A small emblem in a contrasting colour marks the belt buckle of a toy robot. It sits in a flat triangular recess, point down, 0.6 mm deep, whose sides lie 4.4 mm from the centre and whose corners are rounded by 1.8 mm; a 3 mm hole in the centre goes through the remaining 1.4 mm of wall, with at least 3 mm free behind. A child must not be able to pull it off with 90 N, its colour may not rub off, and we need 100,000 a year.

Colour that can't rub off means colour in the plastic, so this is a separate ABS moulding, which also glues well to its bed.

The triangle's sides lie 3.5 mm from the centre. That leaves an even gap of 0.9 mm in the recess, which outlines the emblem. At 1.5 mm thick it stands 0.9 mm proud. Three grooves, 1 mm wide and 0.4 mm deep, run from the middle toward the corners and form the mark without a second colour.

A 2.9 mm peg, 2.5 mm long, centres it and reaches through the wall. The glued face round the hole is about 55 mm², so 90 N puts 1.6 MPa on the joint, still to be tested. A round peg doesn't set the angle: the assembler must square the badge to the recess before the glue sets.

The model, in FreeCAD:

```python
"""Badge."""

import math
import FreeCAD as App
import Part
from FreeCAD import Vector

PLAY = 0.2  # the peg has half of this in its hole
BADGE_R = 7
PEG_D = 3


def sin(degrees):
    return math.sin(math.radians(degrees))


def cos(degrees):
    return math.cos(math.radians(degrees))


def polar(r, angle):
    return Vector(r * cos(angle), r * sin(angle), 0)


def badge_outline():
    points = [polar(BADGE_R, angle) for angle in (30, 150, 270)]
    return Part.makePolygon(points + points[:1])


# Triangular plate with rounded corners
plate = Part.Face(badge_outline()).extrude(Vector(0, 0, 1.5))
corners = [e for e in plate.Edges if e.BoundBox.ZLength > 1]
plate = plate.makeFillet(0.9, corners)

# Peg under the plate
peg = Part.makeCylinder((PEG_D - PLAY / 2) / 2, 2.5, Vector(0, 0, -2.5))
part = plate.fuse(peg).removeSplitter()

# Three-armed recess in the top
arm = Part.makeBox(4.4, 1, 0.4, Vector(1.9 - 4.4 / 2, -0.5, 1.5 - 0.4))
arms = [arm.rotated(Vector(0, 0, 0), Vector(0, 0, 1), angle) for angle in (30, 150, 270)]
recess = arms[0].multiFuse(arms[1:]).removeSplitter()

result = part.cut(recess).removeSplitter()
Part.show(result)
```
